Under the end of a robot's forearm, this housing holds the two wrist bearings on which a plate gripper turns without end. With z = 0 at the forearm's underside, where a 3 mm floor has a 24 mm hole and four M3 screws on a 33.5 mm circle reach 5 mm down, the bearings are 6803 (17 × 26 × 5 mm) with a 1 mm spacer between them, the upper one level with z = 0; below them turns a shaft shoulder of 19.5 mm diameter, and under the housing a plate whose top is at z = −13 and rises to −11 outside a 54 mm circle. Allow 1 Nm of tilting, of which a 326 g plate 165 mm in front of the axis makes 0.53 Nm and the gripper's weight the rest, and 50 N from a hand that lifts the arm here; it is wiped with 70% ethanol at 4 to 40 °C, and 200 are built a year.

The wrist carries the plate far out in front, so both bearings must sit on one line. I turn the housing from 6061 and cut the whole seat in one chucking. The bearing centres are 6 mm apart, and 1 Nm loads each with 1000/6 = 167 N.

The seat is 25.99 mm, 0.01 mm tight on the bearings, and 11 mm deep, just the length of two bearings and the spacer. A 1.5 mm lip below and the forearm's floor above shut the outer rings in. The lip's 23.5 mm hole holds the outer ring and clears the turning shoulder by 2 mm.

The plate below limits the outside. At 52 mm diameter the housing clears the raised part by 1 mm, and at 12.5 mm height it stays 0.5 mm above the rest.

Four M3 threads from the top take the screws for 5 mm, with 2.2 mm of wall left to the seat. The outer edges have 0.5 mm chamfers, as hands hold it.

The model, in OpenSCAD:

```openscad
// Wrist collar.

$fn = 96;

WRIST_D = 52;
WRIST_H = 12.5;
WRIST_SEAT = 11;
FORE_FLOOR = 3;
SEAT_D = 25.99;

// Wrist collar screw
SCREW_D = 3;
SCREW_L = 8;
SCREW_CIRCLE = 33.5;
PITCH = 0.5;


// A tapped or reamed hole over its deeper drilled core.
module blind(d, depth, core, more) {
    rotate_extrude()
        polygon([
            [0, 0],
            [0, -depth - more - 0.3 * core],
            [core / 2, -depth - more],
            [core / 2, -depth],
            [d / 2, -depth],
            [d / 2, 0]
        ]);
}


// Threads that go two pitches past the screw's tip, drilled two more.
module tap(d, length, pitch) {
    blind(d, length + 2 * pitch, d - pitch, 2 * pitch);
}


module collar(d, h, seat, depth) {
    // A revolved outline of (diameter, height).
    profile = [
        [seat - 2.5, -h], [d - 1, -h], [d, 0.5 - h], [d, -0.5], [d - 1, 0],
        [seat + 0.6, 0], [seat, -0.6], [seat, -depth], [seat - 2.5, -depth]
    ];
    rotate_extrude()
        polygon([for (p = profile) [p[0] / 2, p[1]]]);
}


difference() {
    collar(WRIST_D, WRIST_H, SEAT_D, WRIST_SEAT);
    for (a = [45:90:315])
        rotate([0, 0, a])
            translate([SCREW_CIRCLE / 2, 0, FORE_FLOOR])
                tap(SCREW_D, SCREW_L, PITCH);
}
```
